On a powered left leg, this part joins the thigh's length bar to the knee's output disc, reaching out over the shank's housing. The datum is the knee axis and the housing's inner plane.
- The disc's neck is 46 mm wide. Its face lies 13 mm inboard, from a shoulder 70 mm above the axis up to 114 mm. Two M8 screws come from inboard, 81 and 103 mm up.
- The bar is 32 mm fore and aft by 20 mm. Its axis is 40 mm outboard and its end 82 mm up. It takes an M6 screw in its end and M8 screws from front and rear, 104 mm up.
- The housing's top has a 55 mm radius about the axis; its flanks taper in by 5.5° each. It swings back by 110°.
- No finger may enter between housing and block from the front.
- The foot brings 1,000 N downward, 96 mm inboard of the disc's face.
- 120 a year.

The load steps sideways by 53 mm, from the disc's face to the bar's axis, so I want one stiff block. It is milled from 6061-T6, 46 mm wide like the neck.

A foot reaches 13 mm inboard to the disc and stands on its shoulder, which helps the two M8 screws against the knee's torque. The foot load's 96 N m prises the joint open about that lower edge, and the upper screw takes about 2.6 kN.

The bar sits in a pocket 32 mm deep, closed all round. The pocket's corners are relieved so that a round cutter can make it. A screw from below draws the bar in, and cross holes take the side screws.

The underside is an arc of 61 mm radius, 6 mm from the housing. Carried on to the rear edge, that arc would strike the housing's flank at 110°. From 8 mm behind the axis the underside therefore slopes up to 82 mm, and the flank passes with about 1.5 mm to spare.

Left bare, that slope is a finger trap: a wedge 30 mm open at the rear edge and 6 mm at its root, into which the bending knee draws whatever lies on the housing. So I fill it with a wedge of soft foam, 58 mm long, glued under the slope and cut to the same 61 mm radius, which keeps the gap over the housing's top at 6 mm right to the rear edge. At 110° the flank presses its rear edge in by about 6 mm of 25.5 mm. The program draws the wedge as a piece of its own, `foam`; its `result` is the milled block alone.

The model, in CadQuery:

```python
"""Left knee block. Reaches from the knee disc out over the shank's housing, and takes the thigh's sliding bar.
Its underside follows the housing too closely for a finger at every angle; behind, it is cut back for the bent knee,
and a wedge of soft foam, glued under the slope, carries the arc on to the rear edge."""

import math
import cadquery as cq

KNEE_INSET = 18
SHELL_R = 55
LINK_T = 12
SLIDER_W = 32
SLIDER_T = 20
SLIDER_PIN = 22
KNEE_SEAT = 82
SOCKET_RELIEF = 4.2
JAW_HALF = 23
JAW_T = 36
KNEE_GAP, KNEE_HEEL = 6, 8  # between the knee block and the shank's housing; how far behind the axis the block's underside ends
NECK_STEP = (70, -13)
NECK_TOP = 114
NECK_SCREWS = [(0, 81), (0, 103)]
PITCH = {3: 0.5, 4: 0.7, 5: 0.8, 6: 1, 8: 1.25, 10: 1.5, 12: 1.75, 16: 2}
CORE = {3: 2.5, 4: 3.3, 5: 4.2, 6: 5, 8: 6.8, 10: 8.5, 12: 10.2, 16: 14}
CLEAR = {3: 3.4, 4: 4.5, 5: 5.5, 6: 6.6, 8: 9, 10: 11, 16: 17.5}


def tapped_hole(m, depth):
    """Cutter for a blind tapped hole, upward from the origin; it is drilled three pitches deeper."""
    r, floor = CORE[m] / 2, depth + 3 * PITCH[m]
    return (
        cq.Workplane("XZ")
        .polyline([(0, 0), (m / 2, 0), (m / 2, depth), (r, depth), (r, floor), (0, floor + 0.6 * r)])
        .close()
        .revolve(360, (0, 0, 0), (0, 1, 0))
    )


KNEE_BAR_Z = KNEE_INSET + LINK_T + SLIDER_T / 2


def bar_socket():
    """The pocket for a sliding bar's end. It is closed all round, and the cutter runs out at its corners."""
    w, t, back = SLIDER_W + 0.1, SLIDER_T + 0.1, 1.3 * SOCKET_RELIEF
    depth = NECK_TOP - KNEE_SEAT
    return (
        cq.Workplane("XZ", origin=(0, NECK_TOP, KNEE_BAR_Z))
        .rect(w, t)
        .extrude(depth)
        .rarray(w - back, t - back, 2, 2)
        .circle(SOCKET_RELIEF)
        .extrude(depth)
    )


(low, inner), outer, r = NECK_STEP, KNEE_BAR_Z + JAW_T / 2, SHELL_R + KNEE_GAP
on_arc = lambda x: (x, math.sqrt(r ** 2 - x ** 2))

block = (
    cq.Workplane("XY")
    .moveTo(*on_arc(KNEE_HEEL))
    .lineTo(JAW_HALF, KNEE_SEAT)
    .lineTo(JAW_HALF, NECK_TOP)
    .lineTo(-JAW_HALF, NECK_TOP)
    .lineTo(*on_arc(-JAW_HALF))
    .threePointArc(on_arc(0), on_arc(KNEE_HEEL))
    .close()
    .extrude(outer)
    .edges("|Z")
    .edges(cq.selectors.BoxSelector((-JAW_HALF - 1, 0, 0), (JAW_HALF + 1, r, outer)))
    .fillet(1.5)
)
neck = cq.Workplane("XY", origin=(0, (low + NECK_TOP) / 2, inner)).box(
    2 * JAW_HALF, NECK_TOP - low, -inner, centered=(True, True, False)
)
block = block.union(neck).edges("|Z and >Y").fillet(2)
block = block.cut(bar_socket())
block = (
    block.copyWorkplane(cq.Workplane("XZ", origin=(0, SHELL_R, 0)))
    .pushPoints([(0, KNEE_BAR_Z)])
    .cboreHole(CLEAR[6], 11, KNEE_SEAT - 5.5 - SHELL_R, depth=KNEE_SEAT - SHELL_R)
)
block = (
    block.copyWorkplane(cq.Workplane("YZ", origin=(JAW_HALF, 0, 0)))
    .pushPoints([(KNEE_SEAT + SLIDER_PIN, KNEE_BAR_Z)])
    .hole(8.4, 2 * JAW_HALF)
)
for x, y in NECK_SCREWS:
    block = block.cut(tapped_hole(8, 19).translate((x, y, inner)))

result = block
```
